Root fitting of a drone's removable arm, 24 a year. Datum: its inner face, s outward.

A frame spigot enters: 57.94 mm to s = 56, then 55.94 mm to s = 105, with an O-ring at s = 66, 57 mm over its cord. An M68 × 1.5 ring pulls the fitting home over s = 0 to 13. An 8 mm safety pin crosses horizontally at s = 48. The spigot's keyways, at 90° and 250° from straight down, clockwise as seen from the frame, take 6 mm pins at s = 75, down to radius 25.

A connector, 55.8 mm across and 20 long, sits at s = 108 to 128, with M4 screws left and right at s = 118.

Speed controllers, 64 mm wide, lie above and below over s = 28 to 181, with M4 screws at s = 22 and 187, ±16 mm sideways. Each has six leads, which enter the arm just beyond.

The arm's tube, 60 × 54 mm, starts at s = 233. Lift is 1300 N at s = 863.

One piece of 7075 carries the bending from tube to spigot; I turn it and then mill the controllers' seats and lead ports.

The mouth is bored to 58 mm, wider than the O-ring, which first touches on a cone at s = 58 to 61. The safety pin's holes lie before that and break out in a 59 mm groove, so no burr cuts the ring or scores the spigot.

Flats 36 mm from the axis seat the controllers on two lands. Their M4 threads stay blind, to keep water out.

Each port is 28 × 36 mm with 8 mm corners. It removes metal from the top and bottom, where bending stress is highest, so the body stays 82 mm across there: 44 MPa nominal.

A 53.8 mm plug is bonded 105 mm deep in the tube, with cross pins as a back-up. Its neck is the worst section beyond the spigot: 1300 N × 0.63 m = 819 N m gives 67 MPa. A 2 mm radius eases that corner. Round the spigot, the thread relief is thinner, 65.6 mm over a 58 mm bore. The spigot shares the bending there, but if the tight ring took it all, 1300 N × 0.85 m = 1105 N m would give 103 MPa, about a fifth of the yield strength of 7075-T6.

The model, in FreeCAD:

```python
"""Arm socket. z is s, and x points straight down. JOINT_AT and the other stations count from the aircraft's middle: s = station - 557."""

import math
import FreeCAD as App
import Part
from FreeCAD import Vector

CORE = {3: 2.5, 4: 3.3, 5: 4.2, 6: 5, 8: 6.8}
CLEAR = {3: 3.4, 4: 4.5, 5: 5.5, 6: 6.6, 8: 9}
LEAD_IN = 0.5
GLUE = 0.2
PRESS = 0.02
JOINT_AT = 557
SPIGOT_D = 56
ARM_WAY = 36
COLLAR_R = 1.5
LAND_D = 58
SEAL_CONE = (615, 618)
RING_THREAD = 68
KEY_AT = 632
KEY_D = 6
KEY_L = 10
KEY_ANGLES = {"": (90, 250), " CW": (90, 310)}  # by the upper rotor's sense: no arm goes onto a corner of the other sense, or upside down
SAFETY_AT = 605
SAFETY_HOLE = 8.2
SAFETY_RELIEF = (59, 10)
SLEEVE_D, SADDLE_D, SADDLE_L, SADDLE_FLAT, SADDLE_END = 70, 82, 12, 36, 780
ESC_FROM = 585
ESC_TO = 738
ESC_SCREW_Y = 16
ESC_THREAD = 8.1
ESC_DRILLED = 9.2
PORT_AT, PORT_SIZE, PORT_R = 765, (28, 36), 8  # all of a speed controller's leads pass one port
MATE_D = 44
MATE_END = 685
MATE_WAY_END = 783
MATE_SCREW_AT = (641, 675)
TUBE_FROM = 790
TUBE_D = 60
TUBE_BORE = 54
BOND_L = 105
NECK_R = 2
TUBE_PIN = 55
PIN_D = 5
BOTH = (1, -1)


def polar(radius, degrees):
    return radius * math.cos(math.radians(degrees)), radius * math.sin(math.radians(degrees))


def half_section(points):
    """Radius and height of a turned piece, as the face to revolve."""
    return Part.Face(Part.makePolygon([*points, points[0]]))


def drilled(d, depth, at, way):
    """A hole that starts at that place; way points out of the material."""
    return Part.makeCylinder(d / 2, depth, at, way * -1)


SUNK_M4 = 8.96


def from_station(points, start):
    return [Vector(d / 2, 0, at - start) for d, at in points]


RELIEF_D = RING_THREAD - 2.4
SADDLES = (ESC_FROM - SADDLE_L, ESC_TO)
ESC_HOLES = [(at + SADDLE_L / 2, side * ESC_SCREW_Y) for at in SADDLES for side in BOTH]
SOCKET_END = TUBE_FROM + BOND_L
SOCKET_PROFILE = from_station([(RELIEF_D, JOINT_AT), (RING_THREAD, JOINT_AT + 1.2), (RING_THREAD, SADDLES[0]), (SADDLE_D, SADDLES[0]), (SADDLE_D, ESC_FROM), (SLEEVE_D, ESC_FROM), (SLEEVE_D, ESC_TO),
                               (SADDLE_D, ESC_TO), (SADDLE_D, SADDLE_END), (TUBE_D, TUBE_FROM), (TUBE_BORE - GLUE, TUBE_FROM),
                               (TUBE_BORE - GLUE, SOCKET_END - 1), (TUBE_BORE - GLUE - 2, SOCKET_END)], JOINT_AT)
SOCKET_BORE = from_station([(LAND_D + 2 * COLLAR_R, JOINT_AT), (LAND_D, JOINT_AT + 3), (LAND_D, SEAL_CONE[0]), (SPIGOT_D, SEAL_CONE[1]), (SPIGOT_D, MATE_END), (MATE_D, MATE_END),
                            (MATE_D, MATE_WAY_END), (ARM_WAY, MATE_WAY_END), (ARM_WAY, SOCKET_END)], JOINT_AT)
RELIEF_W = 3
SLEEVE_SCREWS = [(Vector(0, side * (SLEEVE_D / 2 - LEAD_IN), MATE_SCREW_AT[1] - JOINT_AT), Vector(0, side, 0)) for side in BOTH]


def sunk_holes(screws):
    """For the screws of an insulator; their heads lie under the round face."""
    holes = []
    for at, way in screws:
        top = at + way * (2 * LEAD_IN)
        wide, narrow = SUNK_M4 / 2 + 2 * LEAD_IN, CLEAR[4] / 2
        sink = Part.makeCone(wide, narrow, wide - narrow, top, way * -1)  # 90 degrees
        holes += [drilled(CLEAR[4], 10, top, way), sink]
    return holes


def controller_port():
    """Narrow and well rounded, as the arm's lift goes through the walls beside it."""
    length, width = PORT_SIZE
    box = Part.makeBox(SADDLE_FLAT, width, length, Vector(0, -width / 2, PORT_AT - JOINT_AT - length / 2))
    return box.makeFillet(PORT_R, [e for e in box.Edges if e.BoundBox.XLength > 1])


sense = ""

socket = half_section(SOCKET_PROFILE + SOCKET_BORE[::-1]).revolve(Vector(0, 0, 0), Vector(0, 0, 1), 360)
neck = [e for e in socket.Edges if isinstance(e.Curve, Part.Circle)
        and abs(e.Curve.Radius - (TUBE_BORE - GLUE) / 2) < 0.001
        and abs(e.CenterOfMass.z - (TUBE_FROM - JOINT_AT)) < 0.001]
socket = socket.makeFillet(NECK_R, neck)

# thread relief
relief_at = Vector(0, 0, SADDLES[0] - JOINT_AT - RELIEF_W)
relief = Part.makeCylinder(SADDLE_D / 2, RELIEF_W, relief_at).cut(Part.makeCylinder(RELIEF_D / 2, RELIEF_W, relief_at))
socket = socket.cut(relief)
socket = socket.cut(Part.makeCylinder(SAFETY_RELIEF[0] / 2, SAFETY_RELIEF[1], Vector(0, 0, SAFETY_AT - JOINT_AT - SAFETY_RELIEF[1] / 2)))

# a seat, a port and four threads for each speed controller
seat = Part.makeBox(SADDLE_L, SADDLE_D, TUBE_FROM - JOINT_AT, Vector(SADDLE_FLAT, -SADDLE_D / 2, 0))
controller = [seat, controller_port()]
for at, y in ESC_HOLES:
    place = Vector(SADDLE_FLAT, y, at - JOINT_AT)
    controller.append(drilled(4, ESC_THREAD, place, Vector(1, 0, 0)))
    controller.append(drilled(CORE[4], ESC_DRILLED, place, Vector(1, 0, 0)))
for turn in (0, 180):
    for tool in controller:
        socket = socket.cut(tool.rotated(Vector(0, 0, 0), Vector(0, 0, 1), turn))

for angle in KEY_ANGLES[sense]:
    place = Vector(*polar(SLEEVE_D / 2 + 1, angle), KEY_AT - JOINT_AT)
    socket = socket.cut(drilled(KEY_D - PRESS, KEY_L + 1, place, Vector(*polar(1, angle), 0)))
for at, d in ((SAFETY_AT, SAFETY_HOLE), (TUBE_FROM + TUBE_PIN, PIN_D)):
    socket = socket.cut(drilled(d, SADDLE_D, Vector(0, SADDLE_D / 2, at - JOINT_AT), Vector(0, 1, 0)))
for hole in sunk_holes(SLEEVE_SCREWS):
    socket = socket.cut(hole)

result = socket.removeSplitter()
Part.show(result)
```
